We need the plug that joins a drone's removable rotor arm to its hub socket; 192 a year.

Measure from the socket's mouth, inward:
- Bore 64 H8, 150 mm deep. The spigot's nose must stop at 140 mm, where the connectors meet.
- A 6 mm guide pin at 90 mm stands 3 mm into the bore, from the side and level with its axis. It must find its way from several degrees off and set the arm upright.
- A sprung 12 mm pin at 18 mm, on the same side, reaches 11 mm into the bore.

The nose holds a connector with a 51.8 mm body, kept by an M5 dog-point screw 14 mm from the nose, opposite the guide pin. Its leads run on through the middle.

Outward, the arm is an aluminium tube of 70 x 2 mm that starts 7 mm outside the mouth. Stay within 90 mm diameter at the mouth.

Peak bending there is 1.75 kN m. The joint works outdoors and is pulled apart often.

The joint must carry 1.75 kN m and still slide by hand. I turn it from thick 7075-T6 tube, one end after the other, and hard anodise it so that it doesn't gall in the socket.

The plug is 63.9 mm over a 52 mm bore. The highest stress comes just past the shoulder, where the part is 65.6 over 57 mm: 1,750,000 / 11,900 = 147 MPa, if the tube takes no share yet. An 80 mm shoulder, 6 mm thick, sets the depth.

The stub is 65.6 mm across and 110 mm long, which leaves a 0.2 mm glue line in the tube. Its bore opens from 57 to 62 mm over the last 45 mm, so the glue has no hard edge. Four reamed 6.5 mm holes take rivets that back up the bond; they lie at the sides, where bending stress is least.

The keyway is 6.1 mm wide, with a 16 mm flared mouth that catches the guide pin from nine to ten degrees off. A 12.4 mm hole takes the locking pin.

The model, in OpenSCAD:

```openscad
/* Arm spigot. x runs outward from its nose, so the socket's mouth is at x = 140; z is up, and both pins come from -y.
MOUTH_R, PIN_R, TUBE_R and SPIGOT_R are measured from the drone's middle. */

$fn = 96;
eps = 0.1;

LEAD_IN = 0.5;
MOUTH_R = 1062;
SOCKET_D = 80;
SOCKET_BORE = 64;
PIN_R = 1044;
PIN_D = 12;
SPIGOT_IN = 140;
SPIGOT_PLAY = 0.1;  // the hard anodising takes 0.04 of the play
SPIGOT_BORE = 52;
SPIGOT_FLANGE = 6;
SPIGOT_STUB = 110;
STUB_FILLET = 1.5;
STUB_TAPER_L = 45;  // the stub thins toward its end, so that the glue has no hard edge
STUB_MOUTH = 62;
STUB_BORE = 57;
STUB_CONE_L = 16;
PLUG_FILLET = 2;
ROOT_RIVET_HOLE = 6.5;
ROOT_RIVETS = [22, 58];
GUIDE_D = 6;
GUIDE_AT = 50;
KEYWAY_PLAY = 0.1;
KEYWAY_DEEP = 3.5;
KEYWAY_MOUTH = 16;
KEYWAY_FLARE_L = 12;
PLUG_SCREW_AT = 14;
TUBE_D = 70;  // aluminium
TUBE_WALL = 2;
GLUE_LINE = 0.2;
STUB_D = TUBE_D - 2 * TUBE_WALL - 2 * GLUE_LINE;
TUBE_R = MOUTH_R + SPIGOT_FLANGE + 1;  // its end stops on the stub's fillet

function unit(v) = v / norm(v);
function xy(c) = [c[0], c[1]];

// The points of an arc of radius r that rounds the corner p.
function rounded(before, p, after, r, steps = 12) =
    let (
        back = unit(before - p),
        on = unit(after - p),
        half = acos(back * on) / 2,
        centre = p + unit(back + on) * r / sin(half),
        start = p + back * r / tan(half) - centre,
        from = atan2(start[1], start[0]),
        sweep = sign(cross(-back, on)) * (180 - 2 * half)
    )
    [for (i = [0 : steps]) let (a = from + sweep * i / steps) centre + r * [cos(a), sin(a)]];

// A face through corners [x, y] or [x, y, radius].
module outline(corners) {
    n = len(corners);
    polygon([
        for (k = [0 : n - 1])
            let (c = corners[k])
            each len(c) > 2
                ? rounded(xy(corners[(k + n - 1) % n]), xy(c), xy(corners[(k + 1) % n]), c[2])
                : [c]
    ]);
}

// Half of a turned piece's section, from [diameter, length] pairs.
module half_section(profile) {
    outline([for (p = profile) len(p) > 2 ? [p[0] / 2, p[1], p[2]] : [p[0] / 2, p[1]]]);
}

// A bore at x, square to the axis, sunk from the side s of a diameter across.
module bore(x, s, across, d, deep) {
    translate([x, s * (across / 2 - deep), 0])
        rotate([-90 * s, 0, 0])
            cylinder(d = d, h = deep + eps);
}

SIDES = [1, -1];
SPIGOT_R = MOUTH_R - SPIGOT_IN;
PLUG_D = SOCKET_BORE - SPIGOT_PLAY;
SPIGOT_L = SPIGOT_IN + SPIGOT_FLANGE + SPIGOT_STUB;
SPIGOT_PLUG = [
    [PLUG_D - 2, 0],
    [PLUG_D, 2],
    [PLUG_D, SPIGOT_IN, PLUG_FILLET],
    [SOCKET_D, SPIGOT_IN]
];
SPIGOT_SEAT = [
    [SOCKET_D, SPIGOT_IN + SPIGOT_FLANGE],
    [STUB_D, SPIGOT_IN + SPIGOT_FLANGE, STUB_FILLET],
    [STUB_D, SPIGOT_L - LEAD_IN],
    [STUB_D - 1, SPIGOT_L]
];
SPIGOT_INSIDE = [
    [STUB_MOUTH, SPIGOT_L],
    [STUB_BORE, SPIGOT_L - STUB_TAPER_L],
    [STUB_BORE, SPIGOT_IN + STUB_CONE_L],
    [SPIGOT_BORE, SPIGOT_IN],
    [SPIGOT_BORE, LEAD_IN],
    [SPIGOT_BORE + 1, 0]
];

module index_bore() {
    bore(PIN_R - SPIGOT_R, -1, PLUG_D, PIN_D + 0.4, 8);
}

module root_holes(start, d, deep) {
    for (s = SIDES, x = ROOT_RIVETS)
        bore(start + x, s, d, ROOT_RIVET_HOLE, deep);
}

module spigot_bores() {
    root_holes(TUBE_R - SPIGOT_R, STUB_D, 5.5);
    bore(PLUG_SCREW_AT, 1, PLUG_D, 5, 7);
}

// Along x from the spigot's nose; its flared mouth finds the guide pin from ten degrees off.
module keyway() {
    half = (GUIDE_D + KEYWAY_PLAY) / 2;
    end = GUIDE_AT + GUIDE_D;
    side = [
        [-GUIDE_D, KEYWAY_MOUTH / 2, 3],
        [0, KEYWAY_MOUTH / 2, 3],
        [KEYWAY_FLARE_L, half, 3],
        [end, half, 3]
    ];
    outline(concat(
        [for (c = side) [c[0], -c[1], c[2]]],
        [for (i = [len(side) - 1 : -1 : 0]) side[i]]
    ));
}

module spigot() {
    difference() {
        rotate([0, 90, 0])
            rotate_extrude()
                half_section(concat(SPIGOT_PLUG, SPIGOT_SEAT, SPIGOT_INSIDE));
        translate([0, KEYWAY_DEEP - PLUG_D / 2, 0])
            rotate([90, 0, 0])
                linear_extrude(KEYWAY_DEEP + eps)
                    keyway();
        spigot_bores();
        index_bore();
    }
}

spigot();
```
